- Holds two machine decks apart inside a robot's body and joins them to the columns above and below.
- Datum: the post's axis, with z = 0 at the lower deck's upper face.
- The upper deck's lower face is at z = 84. A housing of the same height stands between the decks, so the lengths must agree.
- Each deck is 8 thick, with a 5.2 hole on the axis.
- Beyond each deck stands a hexagon standoff, 30 long, 8 across flats, threaded M5 right through. A screw enters its far end by up to 11.
- The body's skin passes 6.8 from the axis.
- Load: up to 100 N along the axis, either way.
- Assembled with hand tools, in dry, filtered air. 6,000 a year.

Post and fasteners are one piece, turned from drawn 6061-T6 bar. The 10 mm body is 84 mm long between its shoulders and leaves 1.8 mm to the skin. An M5 stud, 18 mm long, stands on each end. It passes through the 8 mm deck and enters the standoff by 10 mm, so tightening the standoff clamps the deck against the shoulder. With the opposite screw's 11 mm, 21 of the standoff's 30 mm are used, and the two never meet.

In tension, 100 N on the thread's core of about 12.7 mm² gives 8 MPa. Tightening loads it far more: 1.5 Nm on the standoff pulls with about 1,500 N, which is 118 MPa, or about 160 MPa with the twist, against a yield point of about 240 MPa. So aluminium will do, but the standoffs are tightened to 1.5 Nm and no more: the 5 to 6 Nm usual for a steel M5 screw would tear the stud off.

A round post would turn while the standoffs are tightened. A 3 mm cross hole at mid-length takes a bar to hold it, which is cheaper than milling flats on 6,000 pieces. The body's edges are chamfered 0.4 mm so that the shoulders sit flat.

CAD program (CadQuery, mm):

```python
"""Deck post. Its studs pass through the decks into the standoffs; a bar in the cross hole holds it.

The solid's z = 0 is at the post's mid-length, 42 above the lower deck's upper face. The constants are heights in the whole robot.
"""

import cadquery as cq

RISER_TOP = 121
BASE_T = 5
BASE_TOP = RISER_TOP + BASE_T
SHELL_H = 160
SHELL_TOP = BASE_TOP + SHELL_H
DECK_T = 8
STANDOFF = 30
MID_Z = BASE_TOP + SHELL_H / 2
DECK_OUT = SHELL_TOP - STANDOFF           # outer and inner face of the upper deck
DECK_IN = DECK_OUT - DECK_T
DECK_GAP = 2 * (DECK_IN - MID_Z)

studs = cq.Workplane("XY").cylinder(DECK_GAP + 2 * 18, 5 / 2).edges("%CIRCLE").chamfer(0.6)
cross_hole = cq.Workplane("YZ").circle(3 / 2).extrude(10, both=True)

result = (
    cq.Workplane("XY")
    .cylinder(DECK_GAP, 10 / 2)
    .edges("%CIRCLE")
    .chamfer(0.4)
    .union(studs)
    .cut(cross_hole)
)
```
